A black acrylic pane surrounds eight locker doors and is held by adhesive tape. If the tape ever lets go, the pane must not fall on a customer. Two small retainers between the door columns prevent that.

- Stack behind the retainer: acrylic 6 mm, tape 2 mm, steel carrier 2 mm. One M5 screw passes through all three at each place.
- The retainer may cover 40 mm in width and 12 mm in height around the screw.
- The pane weighs about 1.4 kg.
- It lies on the outside, in full view, so it needs clean edges and nothing to catch a sleeve.
- Wiped daily. 200 a year.

The load is tiny: 1.4 kg is 14 N, shared by two screws. What matters is spreading the screw's pressure on acrylic, which cracks under a small hard head.

A flat plate of 32 × 10 mm does that. It is 1.5 mm 304, laser-cut, with 2 mm corner radii so that it doesn't snag. The 10 mm height just covers the 9.5 mm head of an M5 button screw and stays inside the 12 mm allowed. The extra length goes sideways, where more is allowed.

One 5.5 mm hole goes right through the middle. Without it the M5 screw can't pass, and the plate can't hold the pane at all; at 5.5 mm the screw has 0.25 mm of play all round. The hole leaves 2.25 mm of metal above and below, enough for a plate that is only pressed flat. With a single centred hole there is no right or wrong way round.

CAD program (build123d, mm):

```python
"""Glass clip."""

from collections import defaultdict
from build123d import *

SKIN = 1.5
CLIP_W = 32
CLIP_H = 10
SCREW_HOLE = 5.5  # clearance for M5
DOWNWARD = (Align.CENTER, Align.CENTER, Align.MAX)
CUT = Mode.SUBTRACT
HOLES = defaultdict(list)


def screw_holes(piece):
    """Cuts the piece's clearance holes, countersinks, tapped holes and dowel holes."""
    kinds = defaultdict(list)
    for h in HOLES[piece]:
        kinds[h[2:]].append(Plane(h.at, z_dir=-Vector(h.along)).location)
    for (d, depth, tap, tap_depth, sink, blind, ream, _), places in kinds.items():
        with Locations(*places):
            if tap:
                Cylinder(tap / 2, tap_depth, align=DOWNWARD, mode=CUT)
            if blind or not tap:
                Cylinder(d / 2, depth, align=DOWNWARD, mode=CUT)
            if sink:
                with Locations((0, 0, 0.5)):
                    Cone(d / 4, sink / 2 + 0.5, sink / 2 + 0.5 - d / 4, align=DOWNWARD, mode=CUT)
            if blind and ream:
                with Locations((0, 0, -depth)):
                    Cone(0, d / 2 - 0.1, 0.3 * (d - 0.2), align=DOWNWARD, mode=CUT)


with BuildPart() as clip:
    with BuildSketch():
        RectangleRounded(CLIP_W, CLIP_H, 2)
        Circle(SCREW_HOLE / 2, mode=CUT)
    extrude(amount=SKIN)
    screw_holes("Glass clip")

result = clip.part
```
